A battery pack rides in each foot of a driving robot, held down by a steel strap. Something must fill the space between them so that the pack neither rattles nor gets scratched.
- Pack: 130 x 130 mm on top, flat, 2.3 kg, in a thin plastic wrap. Its height varies a little.
- Strap: a flat band 30 mm wide runs across the pack, straight for 127 mm, with its underside nominally 2 mm above the pack.
- The strap's legs and ears already hold the pack sideways.
- It must stay in place while the strap is off.
- Dry, near room temperature, slight warmth from the pack; 40 a year.

The gap is nominally 2 mm, but it changes with the pack. A hard shim would be loose on one pack and crush the next. Foam 3 mm thick, squeezed to 2, always presses and still takes up variation both ways.

The pad is 110 x 30 mm. It is as wide as the strap's band, so the pressure is spread over the band's full width. It ends 8.5 mm short of the straight part at each end and so stays out of the strap's bends, where it would be pinched. Corners of 2 mm radius are less likely to peel.

I have it laser-cut from sheet; 40 a year are not worth a cutting die. It is glued to the pack, so it cannot slip while the strap is being fitted.

The model, in build123d:

```python
"""Battery pad."""

import math
from build123d import *

PAD_FREE = 3
X, Y, Z = Vector(1, 0, 0), Vector(0, 1, 0), Vector(0, 0, 1)


def outline(*corners):
    """A face from its corners (a, b), or (a, b, radius) where one is rounded."""
    points, arcs = [Vector(*c[:2]) for c in corners], []
    for k, corner in enumerate(corners):
        p, r = points[k], corner[2] if len(corner) > 2 else 0
        u, v = (points[k - 1] - p).normalized(), (points[(k + 1) % len(points)] - p).normalized()
        half = math.radians(u.get_angle(v)) / 2
        arcs.append((p + u * r / math.tan(half), p + (u + v).normalized() * r * (1 / math.sin(half) - 1), p + v * r / math.tan(half)) if r else (p,))
    edges = []
    for arc, following in zip(arcs, arcs[1:] + arcs[:1]):
        edges += [Edge.make_three_point_arc(*arc)] if len(arc) > 1 else []
        edges += [Edge.make_line(arc[-1], following[0])] if (arc[-1] - following[0]).length > 1e-6 else []
    return Face(Wire(edges))


def oblong(a0, a1, b0, b1, r=0):
    return outline((a0, b0, r), (a1, b0, r), (a1, b1, r), (a0, b1, r))


def slab(axis, start, end, *faces, mode=Mode.ADD):
    """Extrudes a sketch along an axis."""
    plane = {"x": Plane.YZ.offset(start), "y": Plane.XZ.offset(-start), "z": Plane.XY.offset(start)}[axis]
    with BuildSketch(plane) as sketch:
        add(faces)
    extrude(sketch.sketch, abs(end - start), dir={"x": X, "y": Y, "z": Z}[axis] * math.copysign(1, end - start), mode=mode)


with BuildPart() as pad:
    slab("z", 0, PAD_FREE, oblong(-55, 55, -15, 15, 2))

result = pad.part
```
